An aluminium block that heats a chemical source to as much as 230 °C is insulated in two halves, which part along a plane through its middle so that the front can be taken off. This part insulates one half of the block's top face: 80 mm wide between the side pads and 35 deep from the parting plane, with a front pad of 8 beyond that, whose top edge it also covers. A metal skin stands 43 from the parting plane and has an inside bend radius of 1; a hot copper sleeve of 10 rises through the middle of the parting plane; and 12 above the block hangs a steel flange, so pad and skin of 1 must fit below it. Eighty are used a year.

At 230 °C most foams fail, and fibre would shed in a clean room. Closed-cell silicone sponge stands the heat, sheds nothing and bonds to the skin with silicone adhesive.

It is cut from 8 mm sheet. With the skin's 1 that makes 9 of the 12 under the flange. At roughly 0.08 W/mK the pad resists the heat with 0.008 / 0.08 = 0.1 m²K/W, and the air over the skin, at about 10 W/m²K, with as much again, so each takes half of the 200 K between block and room. With 100 K across it, the pad loses about 0.08 × 100 / 0.008 × 0.0034 = 3.4 W. The skin then stands at about 130 °C and burns a hand, so it must cool before the front is taken off.

The blank is 80 × 42. It fills the width between the side pads, reaches over the front pad's edge, and stops 1 short of the skin, where the bend begins.

A half-round notch of 12 in the middle of one long edge goes round the sleeve with 1 to spare. The pad is symmetrical about that notch, so turning it round makes the other half's pad.

CAD program (build123d, mm):

```python
"""Top lagging. The origin is the middle of its underside, which lies on the block; the parting plane is y = -21."""

from build123d import *

UP, DOWN, RIGHT, LEFT, BACK, FRONT = (Vector(v) for v in ((0, 0, 1), (0, 0, -1), (1, 0, 0), (-1, 0, 0), (0, 1, 0), (0, -1, 0)))
SIDES = (-1, 1)
VESSEL_BOTTOM = 770
STUB = 30
PORT_Z = VESSEL_BOTTOM - STUB
FEED_R = 131
FEED_ANGLES = (195, 243, 297, 345)
GASKET = 0.7
GLAND_L = 28
TAIL = GASKET + GLAND_L
VALVE_PORT = 28.5
VALVE_BASE = 12.7
HAND_VALVE_L = 44
VALVE_Z = (620, 650, 650, 620)
HAND_VALVE_DOWN = VALVE_PORT + TAIL + HAND_VALVE_L / 2
HOT_SOURCE_TURN = -90  # the heated block opens to the left, where nothing stands; all three nuts of its valve lie in the split
BLOCK_X = 40
BLOCK_Y = 35
BLOCK_Z = (-310, 90)
BLOCK_HEATER, BLOCK_PROBES = (25, -85), ((28.5, -280), (25, -66))  # y, z; the heater lies behind the hand valve, one probe by the bottle's foot and one by the heater
BLOCK_STAND, CARTRIDGE_L, PROBE_L = (29, 24), 60, 30
LAGGING_SCREWS_AT = ((-26, 75), (26, -260))
VALVE_GRIP = 19
CARRIER_HOLE = 23
KNOB_HOLE = 31
TUBE_NOTCH = 12
KEY_HOLE = 10
ACTUATOR_HOLE = 35
LAGGING = 8
CLADDING = 1
LAGGING_SPACER = (8, 6)
PAD_DEPTH = BLOCK_Y + LAGGING - CLADDING  # the pads stop short of the cladding's bends
END_PAD = (2 * BLOCK_X, PAD_DEPTH)


def facing(point, way):
    """A place whose z looks along way; if that is level, its y is up."""
    return Plane(origin=point, x_dir=UP.cross(way) if abs(way.Z) < 0.5 else RIGHT, z_dir=way).location


def around(radius, angles, z=0):
    return [Rot(0, 0, angle) * Pos(radius, 0, z) for angle in angles]


def on(place, spots):
    return [place * spot for spot in spots]


def raised(spots, z):
    return [spot * Pos(0, 0, z) for spot in spots]


def seen_from(place, spots):
    return on(place.inverse(), spots)


HERE = [Location()]
FEED_PORTS = around(FEED_R, FEED_ANGLES, PORT_Z)
SOURCE_VALVES = [Pos(port.position.X, port.position.Y, z) for port, z in zip(FEED_PORTS, VALVE_Z)]
SOURCES = [SOURCE_VALVES[0] * Rot(0, 0, HOT_SOURCE_TURN), *SOURCE_VALVES[1:]]
STAND_WELLS = [Pos(i * BLOCK_STAND[0], BLOCK_STAND[1], BLOCK_Z[0]) for i in SIDES]
HEATER_WELL, *PROBE_WELLS = (facing((-BLOCK_X, *well), RIGHT) for well in (BLOCK_HEATER, *BLOCK_PROBES))
BLOCK_WELLS = (  # place, hole in the lagging, then thread and reamed bore: diameter and depth
    *((well, 17, [(6, 15)]) for well in STAND_WELLS), (HEATER_WELL, 17, [(10, 15), (8, CARTRIDGE_L + 5)]), *((well, 12, [(6, 12), (3, PROBE_L + 3)]) for well in PROBE_WELLS))
LAGGING_SCREWS = [facing((x, i * (BLOCK_Y + LAGGING + CLADDING), z), BACK * i) for i in SIDES for x, z in LAGGING_SCREWS_AT]
BOTTOM_PADS, TOP_PADS = ([Rot(0, 0, 90 - 90 * i) * Pos(0, PAD_DEPTH / 2, z) for i in SIDES] for z in (BLOCK_Z[0] - LAGGING, BLOCK_Z[1]))
VALVE_FEET = [facing((VALVE_BASE, 9 * i, 9 * i), RIGHT) for i in SIDES]
HOT_VALVE_SCREWS, *VALVE_SCREWS = (on(valve, raised(VALVE_FEET, VALVE_GRIP)) for valve in SOURCE_VALVES)


def block(x, y, z, mode=Mode.ADD):
    """Each side is a pair of limits, or a width about the middle."""
    spans = [side if isinstance(side, tuple) else (-side / 2, side / 2) for side in (x, y, z)]
    with Locations(tuple(sum(span) / 2 for span in spans)):
        Box(*(abs(b - a) for a, b in spans), mode=mode)


def rod(d, low, high, at=HERE, mode=Mode.ADD):
    with Locations(*raised(at, (low + high) / 2)):
        Cylinder(d / 2, abs(high - low), mode=mode)


def bore(d, low, high, at=HERE):
    rod(d, low, high, at, Mode.SUBTRACT)


def prism(sketch, low, high, at=HERE, mode=Mode.ADD):
    with Locations(*raised(at, low)):
        add(extrude(sketch, high - low, dir=UP, mode=Mode.PRIVATE), mode=mode)


def pad(width, height, corner, low, high, at=HERE, mode=Mode.ADD):
    with BuildSketch() as outline:
        RectangleRounded(width, height, corner)
    prism(outline.sketch, low, high, at, mode)


def window(width, height, corner, low, high, at=HERE):
    pad(width, height, corner, low, high, at, Mode.SUBTRACT)


def cover_openings(place):
    """All that passes through the heated block's covers, seen from one of their pieces."""
    wall, toward_front = LAGGING + CLADDING, [facing((0, -BLOCK_Y, z), FRONT) for z in (0, -ACTUATOR_HOLE / 2, -HAND_VALVE_DOWN)]
    actuator, pilot, knob, carrier, neck = seen_from(place, [*toward_front, facing((-BLOCK_X, 0, 0), LEFT), Pos(0, 0, BLOCK_Z[1])])
    for d, opening in ((ACTUATOR_HOLE, actuator), (KNOB_HOLE, knob), (CARRIER_HOLE, carrier), (TUBE_NOTCH, neck)):
        bore(d, 0, wall, [opening])
    window(KEY_HOLE, 24, 2, 0, wall, [pilot])
    bore(KEY_HOLE, 0, 2 * wall, seen_from(SOURCES[0] * place, HOT_VALVE_SCREWS))
    for well, d, _ in BLOCK_WELLS:
        bore(d, -wall, 0, seen_from(place, [well]))


place = TOP_PADS[0]
size = END_PAD

with BuildPart() as sponge:
    block(*size, (0, LAGGING))
    cover_openings(place)
    bore(LAGGING_SPACER[0], -CLADDING - LAGGING, 0, seen_from(place, LAGGING_SCREWS))

result = sponge.part
```
